A UAV of up to 22 kg stands on two level skid tubes. Each tube needs a soft foot near both ends, to grip smooth floors and take the sting out of a landing.

- Skid: carbon tube, 25 mm in diameter and 500 mm long, its ends closed by plugs that project 3.5 mm.
- At mid-length a metal fitting reaches 15 mm below the tube's axis. It must not touch a flat floor at rest.
- Static load: 22 x 9.81 / 4 = 54 N a foot, more on landing.
- It must not turn or creep along the tube, yet a crew should be able to replace a worn one in the field without glue.
- Wet grass, grit and sun.
- Make 600 a year.

Foam rubber hose already has the shape that's wanted, so each foot is simply a length cut from it. There is no tooling and nothing to finish.

The hose has a 24 mm bore. On the 25 mm tube it is stretched by 1 mm, about 4%, and grips all round, so it needs no glue and can be pulled off when worn.

The hose is 35 mm across. Its underside then lies 17.5 mm below the tube's axis, which holds the metal fitting 2.5 mm off the floor before the foam takes load. Much thinner hose would let the fitting touch as the foam gives. So would soft foam: squeezed by 2.5 mm, the foot bears on a strip of 18 x 120 mm, where 54 N is only 25 kPa, and the foam there is squeezed by a third on average. The hose must therefore be ordered in closed-cell EPDM that takes at least 35 kPa at 25% squeeze. At rest it gives about 1.6 mm, so the fitting stays clear, and it stands sun and soaks up hardly any water.

A length of 120 mm gives each foot a long line of contact on soft ground, and leaves the middle of the skid bare for the fitting.

The model, in CadQuery:

```python
"""Skid sleeve."""

import cadquery as cq

LEG_D = 25
SKID_SLEEVE_D = 35
SKID_SLEEVE = 120
SKID_SLEEVE_WALL = (SKID_SLEEVE_D - LEG_D + 1) / 2


d = SKID_SLEEVE_D
wall = SKID_SLEEVE_WALL
length = SKID_SLEEVE

result = cq.Workplane("YZ").circle(d / 2).circle(d / 2 - wall).extrude(length)
```
